An inertial sensor rides on the front axle of a site robot, screwed to an upright plate. It needs a cover against mud, stones and water.

Datum: a centre point on the plate's front face; x across, y up.
- The sensor is 36 wide, 46 high and 16 mm deep, centred at y = 7.
- M4 threads in the plate at x = ±18, y = ±49. A foam gasket lies between, to be squeezed to 2 mm and no further.
- One cable leaves through an M12 gland, 15 mm across flats, and should drain away from the case.
- When the springs are fully pressed, a deck member comes down to y = 49, from 8 mm in front of the plate outward.
- The axle beam's top lies at y = -71.
- Constant shaking; 30 a year.

The plate already makes the back wall, so the cover is a hood: 50 × 84 mm and 62 mm deep, with 2.5 mm walls. Behind the front wall about 45 mm stays free over the sensor, for the gland's nut and the cable's bend.

The lower front edge is cut off at 45 degrees, 26 mm each way. The gland sits in that slope and points down, so water runs off along the cable.

The flange is 4 mm thick and reaches y = ±55 for the screws. With the gasket it stands only 6 mm off the plate, behind the deck member's path; the rest of the case stays within y = ±44. On a plain flange the upper screws' button heads would add 2.2 mm, stand 8.2 mm off the plate and reach 0.2 mm into that path. So both upper holes have a counterbore 8.5 mm across and 1.5 mm deep, which brings the heads down to 6.7 mm, 1.3 mm short of the path. Pegs 2 mm high round the screw holes set the gasket's squeeze. A raised rim surrounds the hood's foot, with four small lugs at its sides.

Slope, pegs and thin walls come in one piece from PA12 powder, without a mould.

The part in build123d (millimetres):

```python
"""Sensor case."""

from functools import cache
from build123d import *

X, Y, Z = Vector(1, 0, 0), Vector(0, 1, 0), Vector(0, 0, 1)
BASE = (Align.CENTER, Align.CENTER, Align.MIN)
HUNG = (Align.CENTER, Align.CENTER, Align.MAX)
CLEAR = {2.5: 2.9, 3: 3.4, 4: 4.5, 5: 5.5, 6: 6.6, 8: 9, 10: 10.5}
GASKET_T = 2
STOP_D = 7.5
SENSOR_W = 50
SENSOR_H = 84
SENSOR_D = 62
SENSOR_WALL = 2.5
SENSOR_SLOPE = 26
SENSOR_TAB = 4
SENSOR_BLEND, SENSOR_LUG, SENSOR_LUG_PITCH = 3.5, (4, 8, 13), 66
SENSOR_SCREWS = [(x, y) for x in (-18, 18) for y in (-49, 49)]
SENSOR_SINK_D, SENSOR_SINK = 8.5, 1.5  # keeps the upper screws' heads out of the deck member's path


def at(point, z=Z, x=None):
    """A place whose z axis, and x axis if given, point those ways."""
    return Plane(Vector(point), x_dir=x, z_dir=z).location


def sensor_flange():
    with BuildSketch() as sketch:
        RectangleRounded(SENSOR_W + 4, SENSOR_H + 4, 8)
        RectangleRounded(SENSOR_W - 2, 2 * SENSOR_SCREWS[-1][1] + 12, 5)
        RectangleRounded(SENSOR_W - 2 * SENSOR_WALL, SENSOR_H - 2 * SENSOR_WALL, 5, mode=Mode.SUBTRACT)
    return sketch.sketch


SENSOR_GLAND = at((0, (SENSOR_SLOPE - SENSOR_H) / 2, SENSOR_D - SENSOR_SLOPE / 2), Z - Y, X)


@cache
def make_sensor_case():
    """A hood that the upright closes; its gland sits in the slope at the bottom and points down.

    z = 0 is the flange's back, 2 mm in front of the plate's face; the pegs reach back to the plate."""
    with BuildPart() as part:
        for inset, mode in ((0, Mode.ADD), (SENSOR_WALL, Mode.SUBTRACT)):
            with BuildPart(mode=mode) as hood:
                with BuildSketch():
                    RectangleRounded(SENSOR_W - 2 * inset, SENSOR_H - 2 * inset, 5 + SENSOR_WALL - inset)
                extrude(amount=SENSOR_D - inset)
                split(bisect_by=Plane(SENSOR_GLAND).offset(-inset), keep=Keep.BOTTOM)
                fillet(hood.faces().sort_by(Axis.Z)[-1].edges(), SENSOR_BLEND - inset)
        extrude(sensor_flange(), SENSOR_TAB, dir=Z)
        with BuildSketch(Plane.XY.offset(SENSOR_TAB)):
            RectangleRounded(SENSOR_W + 4, SENSOR_H + 4, 8)
            RectangleRounded(SENSOR_W - 2, SENSOR_H - 2, 6.5, mode=Mode.SUBTRACT)
        extrude(amount=4)
        with GridLocations(SENSOR_W + 2, SENSOR_LUG_PITCH, 2, 2):
            Box(*SENSOR_LUG, align=BASE)
        with Locations(*SENSOR_SCREWS):
            Cylinder(STOP_D / 2, GASKET_T, align=HUNG)
            Hole(CLEAR[4] / 2, SENSOR_TAB)
        with Locations(*[(x, y, SENSOR_TAB) for x, y in SENSOR_SCREWS if y > 0]):
            Hole(SENSOR_SINK_D / 2, SENSOR_SINK)
        with Locations(SENSOR_GLAND):
            Hole(6.2, 2 * SENSOR_WALL)
    return part.part


result = make_sensor_case()
```
